The rear wall of a robot's mast cover also lets out the gas of the lead batteries below, which takes 6.7 cm² of free opening as high up as possible. It closes a three-sided cover that is 192 wide outside and 863.5 high above its collar, and two M5 screws tie it to the mast at 11.5 left and right of the middle, 40 up. Near the top, the cap's inner bracket covers 30 mm each side of the middle and takes three M4 screws 15 apart, 813 up, while a rain lip, 140 wide, hangs 12 behind the wall and reaches 40 down from the top; insect screens are 60% open, and ten walls are made a year.

Screens pass only 60%, so 6.7 cm² of free area needs at least 11.2 cm² of holes. Eight slots of 30 × 5 mm give 11.6 cm², or 6.9 cm² free. They stand in two columns of four, 50 mm either side of the middle, which clears the bracket and keeps them within the rain lip's width. The lowest slot ends 39 mm below the top, just behind the lip's edge. Webs of 4 mm between the slots keep the sheet stiff.

The wall itself carries nothing but its own cover, so it is a flat 5052 sheet, 1.5 mm thick, laser-cut and welded to the cover's edges. It needs no folds, because the cover's sides already stiffen it.

Screw holes are 4.5 and 5.5 mm. The long edges are brushed to 0.3 mm before the powder coat, which would otherwise be thin there.

CAD program (build123d, mm):

```python
"""Mast back. Its slots at the robot's highest point, 6.9 cm2 clear of their screens' wire, let out the batteries' hydrogen (EN 62485 asks 6.7).
The wall is drawn lying on its outer face: y runs up it from the collar, and the sizes named Z are heights above the ground."""

from build123d import *

HEIGHT = 1800
SIDES = (1, -1)  # left, right
CLEAR = {3: 3.4, 4: 4.5, 5: 5.5, 6: 6.6, 8: 9, 10: 11, 12: 13}
EDGE = 0.3
BROKEN_FROM = 15  # on the large outside sheets, cut edges longer than this are drawn as they are brushed, broken by EDGE
COLLAR_Z = 935
COVER_T = 1.5
COVER_X = 94.5
COVER_SIDE_YS = (21, 44)
CAP_SCREW_XS = (-15, 0, 15)
CAP_SCREW_Z = 1748
COVER_BACK_Z = 975
COVER_BACK_X = (COVER_SIDE_YS[1] - COVER_SIDE_YS[0]) / 2
VENT = (30, 5)
VENT_X = 50
VENT_ZS = (1762, 1771, 1780, 1789)


def bar(xs, ys, zs, mode=Mode.ADD):
    """A block between two values on each axis."""
    with Locations((sum(xs) / 2, sum(ys) / 2, sum(zs) / 2)):
        Box(abs(xs[1] - xs[0]), abs(ys[1] - ys[0]), abs(zs[1] - zs[0]), mode=mode)


def hole(places, d, depth):
    """Holes that go in against each place's z."""
    with Locations(*places):
        Cylinder(d / 2, depth, align=(Align.CENTER, Align.CENTER, Align.MAX), mode=Mode.SUBTRACT)


def cut_edges(wall, roots=()):
    """The long edges of a flat wall, on both of its faces, but for those at `roots`, where a bend or a weld begins."""
    faces = wall.faces().sort_by(SortBy.AREA)[-2:]
    return [edge for face in faces for edge in face.outer_wire().edges() if edge.length > BROKEN_FROM and all(root.distance_to(edge.center()) > 1e-3 for root in roots)]


COVER_TOP = HEIGHT - COVER_T
edge = EDGE

with BuildPart() as part:
    bar((-COVER_X - COVER_T, COVER_X + COVER_T), (0, COVER_TOP - COLLAR_Z), (0, COVER_T))
    if edge:
        chamfer(cut_edges(part.part), edge)
    hole([(x, CAP_SCREW_Z - COLLAR_Z, COVER_T) for x in CAP_SCREW_XS], CLEAR[4], COVER_T)
    hole([(s * COVER_BACK_X, COVER_BACK_Z - COLLAR_Z, COVER_T) for s in SIDES], CLEAR[5], COVER_T)
    with BuildSketch():
        with Locations(*[(s * VENT_X, z - COLLAR_Z) for s in SIDES for z in VENT_ZS]):
            SlotOverall(*VENT)
    extrude(amount=COVER_T, mode=Mode.SUBTRACT)

result = part.part
```
